Users run a mobile wrapping machine from a panel on the side of its mast. Design the box behind the panel's face. Datum: the face's centre, x across, y up.

- Face: 168 × 300 mm, 2 mm thick, with M4 clearance holes at x ±57, y ±139. It must come off without loosening the box.
- Mast wall: flat, 3 mm steel, 5.5 mm holes at x ±24, y −40 and 120, and an opening 64 × 84 mm centred at y −100, for all leads.
- Depths behind the face's front: screen 26 mm (y −35 to 118), push buttons 30 mm (y −69), stop button 46 mm (38 mm high, y −118).
- It may stand out 50 mm from the mast.
- Expect slaps on the stop button and bumps from pallets.
- 300 a year.

Bumps and slaps call for steel, and 300 a year for no tooling: one blank of 2 mm S235, laser cut, with four sides folded up, powder coated. It measures 168 × 300 × 40 mm, flush with the face. The sides run on past their bends, so the corners close to 0.4 mm without welding.

With the face on, the panel stands 42 mm out. That leaves 14 mm between screen and floor, and 10 mm behind the push buttons for their leads.

The stop button is deeper than the box. Its contacts reach through a 64 × 84 mm window that repeats the mast's opening, and the same window passes every lead, so none shows outside.

Four 7.1 mm holes take pressed-in M4 standoffs, 40 mm long. They carry the face, and lead a slap on the button straight to the floor of the box. Four separate 5.5 mm holes fix the box to the mast, so the face comes off alone.

CAD program (CadQuery, mm):

```python
"""Panel housing. The origin is on the mast's wall, 42 mm behind the centre of the face's front; x runs across, y up and z out toward the face."""

import math

import cadquery as cq

CLEAR = {3: 3.4, 4: 4.5, 5: 5.5, 6: 6.6, 8: 9, 10: 11, 12: 13.5}  # ISO 273 clearance holes
STANDOFF_HOLE = 7.1
PANEL_W = 168
PANEL_H = 300
PANEL_D = 40
PANEL_T = 2
PANEL_POSTS = [(x, y) for x in (-57, 57) for y in (-139, 139)]
PANEL_SCREWS, WINDOW, WINDOW_Y, WINDOW_R = [(x, y) for x in (-24, 24) for y in (-40, 120)], (64, 84), -100, 8


def flange(plane, edge, length, thickness, height, ears=0):
    """A flange folded up at a distance edge from the middle of a sheet that lies on z = 0, with its profile on plane. Ears lengthen it past the bend."""
    middle = 1.5 * thickness
    inner, outer = thickness, 2 * thickness
    s = math.sqrt(0.5)
    bend = (
        cq.Workplane(plane, origin=(0, 0, 0))
        .moveTo(edge, 0)
        .threePointArc((edge + outer * s, outer - outer * s), (edge + outer, outer))
        .lineTo(edge + inner, outer)
        .threePointArc((edge + inner * s, outer - inner * s), (edge, thickness))
        .close()
        .extrude(length / 2, both=True)
    )
    leg = (
        cq.Workplane(plane)
        .center(edge + middle, thickness + height / 2)
        .rect(thickness, height - 2 * thickness)
        .extrude(length / 2 + ears, both=True)
    )
    return bend.union(leg)


def tray(length, width, thickness, end_height, side_height, ears=0):
    """A sheet with all four edges folded up."""
    x, y = length / 2 - 2 * thickness, width / 2 - 2 * thickness
    body = cq.Workplane("XY").box(2 * x, 2 * y, thickness, centered=(True, True, False))
    for fold in (
        flange("XZ", x, 2 * y, thickness, end_height, ears),
        flange("YZ", y, 2 * x, thickness, side_height, ears),
    ):
        body = body.union(fold).union(fold.rotate((0, 0, 0), (0, 0, 1), 180))
    return body


housing = tray(PANEL_W, PANEL_H, PANEL_T, PANEL_D, PANEL_D, ears=1.6)
window = cq.Workplane("XY").center(0, WINDOW_Y).rect(*WINDOW).extrude(PANEL_T).edges("|Z").fillet(WINDOW_R)
housing = housing.cut(window)
for d, spots in ((STANDOFF_HOLE, PANEL_POSTS), (CLEAR[5], PANEL_SCREWS)):
    housing = housing.cut(cq.Workplane("XY").pushPoints(spots).circle(d / 2).extrude(PANEL_T))

result = housing
```
